Between a robot hull's steel rim and its 3 mm aluminium lid, water must be kept out to IP67 from -20 to 60 °C, through repeated opening. Measured from the rear edge of the rim's opening, the opening is 819 mm long and 330 wide with 10 mm corners, and the lid runs from x = -25 to 843 and is 376 wide. The lid comes to rest on eighteen flat nut heads, 10 mm across and 1.5 high: seven a side at y = ±179, 135 mm apart from x = 9, and two at each end at y = ±36, x = -14 and 833. The nuts are closed at the bottom and sealed to the rim under their heads. Yearly need: 300.

The nut heads fix the closed gap at 1.5 mm, so the seal must be soft enough for a thin lid to close it between screws. Closed-cell EPDM foam does that, takes up little water, and stands the weather. At 2.4 mm free thickness it is squeezed by 37.5%, and the heads stop anyone from crushing it further.

It is cut from sheet in one piece, 868 × 376 mm, so it has no joints to leak. Its inner edge follows the opening.

Eighteen 10.5 mm holes clear the heads; foam caught on top of one would hold the lid off its stop. Water can follow a screw down into its hole, but an unbroken strip at least 8.75 mm wide remains between each hole and the opening.

The part in CadQuery (millimetres):

```python
"""Lid gasket. The rear edge of the rim's opening lies at x = -319 here; z = 0 is the middle of the foam's thickness."""

import cadquery as cq

GASKET, GASKET_GAP = 2.4, 1.5  # closed-cell EPDM foam, free and squeezed
RIVET_HEAD = (10, GASKET_GAP)
HULL_Y = 188
HATCH_X = (-319, 500)
HATCH_Y = 165
LID_X, LID_PAIR_Y = (-344, 524), 36  # the lid's ends, and how far each screw of the pair at either end lies from the middle line
LID_SCREWS = [(x, y) for x in range(-310, 501, 135) for y in (-179, 179)] + [(x, y) for x in (-333, 514) for y in (-LID_PAIR_Y, LID_PAIR_Y)]


hatch = (
    cq.Workplane("XY", origin=(sum(HATCH_X) / 2, 0, 0))
    .box(HATCH_X[1] - HATCH_X[0], 2 * HATCH_Y, GASKET)
    .edges("|Z")
    .fillet(10)
)

gasket = (
    cq.Workplane("XY", origin=(sum(LID_X) / 2, 0, 0))
    .box(LID_X[1] - LID_X[0], 2 * HULL_Y, GASKET)
    .edges("|Z")
    .fillet(4)
    .cut(hatch)
    .faces(">Z")
    .workplane(origin=(0, 0, 0))
    .pushPoints(LID_SCREWS)
    .hole(RIVET_HEAD[0] + 0.5)
)

result = gasket
```
